Magnesia powder insulates two thermocouple wires inside a steel tube, and loses its insulation when it takes up damp. We need 2,000 closures a year for the tube's cold end, which is in air.
- Datum: the tube's cold end. The bore is 3.0 mm, and the powder may be cleared out to a depth of 5 mm.
- Outside the datum the tube butts on a steel hub, with a throat 3.3 mm across and 1.0 mm long that ends flush with the hub.
- Two bare, solid 0.6 mm wires run straight through, 0.7 mm each side of the axis. They are welded to a lead later, from 3 mm outside the datum, and must be clean there.
- It must insulate at 500 V and bear 150 °C. The finished tube can be heated in an oven, but not fired.

Glass would have to be fired, so the closure is a thin, heat-curing epoxy rated for 200 °C. It is dripped into the dried, still warm tube, held tip down, and cured before the lead is welded on.

It fills 3 mm of the bore and the whole 1 mm throat, so damp has to creep along 4 mm of solid wire. The wider throat lets the resin cover the inner edge of the tube's end and the line where tube and hub meet.

There is 0.5 mm of resin between each wire and the bore, and 0.8 mm between the wires. The top is level with the hub's end, which leaves 2 mm of clean wire before the welds. No mould is needed: the tube and throat shape it, and it takes under 0.03 ml.

CAD program (build123d, mm):

```python
"""End seal. Epoxy on the bare wires and the sheath's bore, level with the hub's end: it keeps damp out of the magnesia.

z is 0 at the tube's cold end and rises into the tube: upside down from how the resin is poured.
"""

from build123d import *

THROAT_D = 3.3  # the sheath stops on this step, which sets the probe's length
THROAT_L = 1
SHEATH_BORE = 3
WIRE_D = 0.6
WIRE_Y = 0.7  # each side of the axis
SEAL_DEPTH = 3  # resin takes the magnesia's place in the sheath's mouth
ON_BASE = (Align.CENTER, Align.CENTER, Align.MIN)

with BuildPart() as seal:
    Cylinder(SHEATH_BORE / 2, SEAL_DEPTH, align=ON_BASE)
    with BuildSketch():
        Circle(THROAT_D / 2)
    extrude(amount=-THROAT_L)
    with PolarLocations(WIRE_Y, 2, 90):
        Hole(WIRE_D / 2)

result = seal.part
```
